A blue ornament sits in the middle of a toy robot's loudspeaker grille and holds a red insert behind it. From the centre of the grille's flat floor (x right, y up), the floor reaches to a radius of 9.9, is 1.4 thick and has two 2.2 mm holes at (0, 6.3) and (0, -5). The speaker starts 3.6 behind the floor's front face. The insert is domed, 8.3 in radius and 5.7 high, with holes in line with the floor's. Its raised field stands 0.9 proud and has to show: a wedge under 1 mm high at x = -7.5, about y = 3.5, that widens to about 6 at the right rim, from y = -2 to 4. A child may pull with 90 N, and the piece mustn't come off. There is a hot-tool press but no glue. Yearly need: 100,000.

Without glue, the fixing has to come from the piece itself. I mould it in ABS with two 2 mm pegs that pass insert and grille and are then staked with the hot tool. At 90 N the pegs carry 90 / 6.3 = 14 MPa, or 29 if one takes it all. Each head is 3.4 across and 0.8 thick, and still leaves 1.4 to the speaker.

The shell is 9.8 in radius, 7.2 high and 1.3 thick, which puts it 0.2 over the insert. The wedge opening nearly cuts it in two; only a strip at the left joins the halves. One peg stands above the opening and one below it, so each half is held down by itself. Inside, the pegs run on up to the roof of the dome, so they have a long root there and locate the insert on the way.

The model, in CadQuery:

```python
"""Chest dome. On the grille's floor. Its pegs are moulded long and staked behind the grille."""

import math
import cadquery as cq

DRAFT = 1.0
GRILLE_T = 1.4
DOME_R, DOME_H, DOME_T = 9.8, 7.2, 1.3
DOME_WEDGE = ([(-7.6, 4), (0, 3.6), (10.5, 4.4)], [(10.5, -2.6), (1, 0.1), (-7.6, 3)])  # upper and lower edge of the opening
DOME_PEGS, DOME_PEG_D, DOME_STAKE = [(0, 6.3), (0, -5)], 2, (3.4, 0.8)


def post(at, d, length, draft=0.0):
    """A round post that is d across at its start and grows by its draft."""
    if not draft:
        return cq.Workplane("XY", origin=at).circle(d / 2).extrude(length)
    top = d / 2 + length * math.tan(math.radians(draft))
    return cq.Workplane(obj=cq.Solid.makeCone(d / 2, top, length, cq.Vector(*at)))


def dome(depth=0.0):
    r, h = DOME_R - depth, DOME_H - depth
    points = [(r * math.cos(a), h * math.sin(a)) for a in (k * math.pi / 12 for k in range(7))]
    return (
        cq.Workplane("XZ")
        .spline(points, tangents=[(-0.03, 1), (-1, 0)])
        .lineTo(0, 0)
        .close()
        .revolve(360, (0, 0, 0), (0, 1, 0))
        .rotate((0, 0, 0), (0, 0, 1), 200)
    )


def dome_wedge():
    upper, lower = DOME_WEDGE
    return (
        cq.Workplane("XY", origin=(0, 0, -1))
        .moveTo(*upper[0])
        .threePointArc(upper[1], upper[2])
        .lineTo(*lower[0])
        .threePointArc(lower[1], lower[2])
        .close()
        .extrude(DOME_H + 2)
    )


staked = True

shell = dome().cut(dome(DOME_T)).cut(dome_wedge())
tail = 0 if staked else DOME_STAKE[1] * (DOME_STAKE[0] / DOME_PEG_D) ** 2
for x, y in DOME_PEGS:
    shell = shell.union(post((x, y, -GRILLE_T - tail), DOME_PEG_D, GRILLE_T + tail + 0.1))
    shell = shell.union(post((x, y, 0), DOME_PEG_D, DOME_H, DRAFT).intersect(dome(DOME_T / 2)))
    if staked:
        shell = shell.union(post((x, y, -GRILLE_T - DOME_STAKE[1]), *DOME_STAKE))

result = shell
```
